The operator steers a hanging glass lifter by a crossbar. This part carries the crossbar below the sleeve that plugs onto the lifter.

Take the sleeve's flat underside as datum. The sleeve is a 45 mm square tube, 45 mm long, and the stem hangs from the middle of its underside. The crossbar is a steel tube of 25 mm diameter and 444 mm length, centred on the stem. Its axis is horizontal, 129.5 mm below the datum. Both joints are permanent.

Reckon with 300 N from one hand at the very end of the bar, in any direction, outdoors and with rough handling. One per lifter, 200 a year.

A hand at the bar's end both bends and twists the stem, and a closed tube resists both. I saw it from 40 x 40 x 3 mm S235 tube, 155.5 mm long. A push up or down there bends it with 300 N x 222 mm = 67 N m, or 14 MPa in the full tube; a push forward or back twists it with the same moment, about 8 MPa of shear. Strength therefore doesn't set the size; the joints do.

On the 45 mm long sleeve, a 40 mm tube leaves a 2.5 mm ledge at front and back for the weld. The bar passes right through a 25.3 mm hole, so it can be welded at both walls, and 7 mm of tube stays on each side of the hole. Below the hole 13 mm remains, which keeps the ring of metal round the bar closed. The stem is zinc plated after welding.

CAD program (CadQuery, mm):

```python
"""Handle stem.

z = 0 is the sleeve's underside and Z points down; X runs along the crossbar.
STUB_UP, STEM_TOP, STEM_END and BAR_UP are heights from the middle of the lifter's hub, which lies above the stem.
"""

import cadquery as cq

WELD_GAP = 0.3
STUB = 40
STUB_WALL = 3
STUB_CORNER = 5
STUB_UP = -122
SLEEVE = 45
STEM_TOP = STUB_UP - SLEEVE / 2
STEM_END = -300
BAR_D = 25
BAR_UP = -274


def rounded_bar(w, h, corner, length):
    return (
        cq.Workplane("XY")
        .rect(w, h)
        .extrude(length)
        .edges("|Z")
        .fillet(corner)
    )


def box_section(w, h, wall, corner, length):
    inside = rounded_bar(w - 2 * wall, h - 2 * wall, corner - wall, length)
    return rounded_bar(w, h, corner, length).cut(inside)


at = STEM_TOP - BAR_UP
bore = (
    cq.Workplane("YZ", origin=(0, 0, at))
    .circle((BAR_D + WELD_GAP) / 2)
    .extrude(STUB, both=True)
)
stem = box_section(STUB, STUB, STUB_WALL, STUB_CORNER, STEM_TOP - STEM_END).cut(bore)

result = stem
```
